Accessories for a paver grab are mounted on 30 mm square tube. The frame needs a holder for one such tube at each end, 300 holders a year.

- The tube lies level, across the beam, and can be pushed in from either side.
- The worker fixes it by hand, without tools.
- An accessory weighs up to 10 kg, with its centre up to 500 mm from the beam's middle.
- The holder is carried by an upright steel rib, 8 mm thick, that crosses the beam and rises 52 mm above its top.
- A 19 mm hose runs along the middle of the beam, up to 22 mm above its top. Just beyond the holder it curves upward, still in the middle.
- Rain, sand and cement get in and must be able to get out.

A piece of 40 × 40 × 4 mm hollow section does the whole job. Its 32 mm bore leaves 2 mm for a 30 mm tube with paint and grit on it, and both ends are open, so dirt is pushed out. S355 section is sawn to length and welded to the rib.

The length of 140 mm sets the force on the walls. An accessory of 98 N, hanging 430 mm beyond the socket's mouth, presses on the far end with 98 × 430 / 140 = 0.3 kN, which is little for a 4 mm wall.

One 11 mm hole in the outer wall lets an M10 wing screw through, from a nut welded over it. The hole lies 38 mm off the middle, so that fingers and wings turn beside the hose. The socket is powder-coated with the frame.

The model, in build123d:

```python
"""Socket. Origin in its middle, 44 mm above the beam's top; x points outward along the beam, y across it."""

import math
from collections import namedtuple
from build123d import *

M10_FREE = 11
X = Vector(1, 0, 0)
ON_Z = (Align.CENTER, Align.CENTER, Align.MIN)
SOCKET = 40
SOCKET_L = 140
WING_Y = -38
LEAD_IN, LEAD_ANGLE = 0.55, 30  # at the mouth of a reamed bore; this part has none
Drilled = namedtuple("Drilled", "at along d depth tap pitch thread ream lead", defaults=(0, 0, 0, 0, None))
REAM_SHORT = 0.6  # a reamer stops this far before the drill's cone
DRILL_SLOPE = 1 / math.tan(math.radians(59))
SOCKET_HOLES = [Drilled((SOCKET / 2, WING_Y, 0), -X, M10_FREE, 7)]


def toward(at, along):
    """A place whose z axis points along."""
    return Plane(at, z_dir=along).location


def drill(holes):
    """Cuts drilled holes, with the drill's point, and their threads at the major diameter."""
    for h in holes:
        with Locations(toward(h.at, h.along)):
            Cylinder(h.d / 2, h.depth, align=ON_Z, mode=Mode.SUBTRACT)
            with Locations((0, 0, h.depth)):
                Cone(h.d / 2, 0, h.d / 2 * DRILL_SLOPE, align=ON_Z, mode=Mode.SUBTRACT)
            if h.tap:
                Cylinder(h.tap / 2, h.thread, align=ON_Z, mode=Mode.SUBTRACT)
            if h.ream:
                Cylinder(h.ream / 2, h.depth - REAM_SHORT, align=ON_Z, mode=Mode.SUBTRACT)
            if h.lead is not None:
                with Locations((0, 0, h.lead)):
                    Cone(h.ream / 2 + LEAD_IN, h.ream / 2 - LEAD_IN, 2 * LEAD_IN / math.tan(math.radians(LEAD_ANGLE)), align=ON_Z, mode=Mode.SUBTRACT)


def box_tube(plane, w, h, wall):
    """Section of a cold-formed hollow section."""
    with BuildSketch(plane) as section:
        RectangleRounded(w, h, 2 * wall)
        RectangleRounded(w - 2 * wall, h - 2 * wall, wall, mode=Mode.SUBTRACT)
    return section.sketch


with BuildPart() as socket:
    extrude(box_tube(Plane.XZ, SOCKET, SOCKET, 4), SOCKET_L / 2, both=True)
    drill(SOCKET_HOLES)

result = socket.part
```
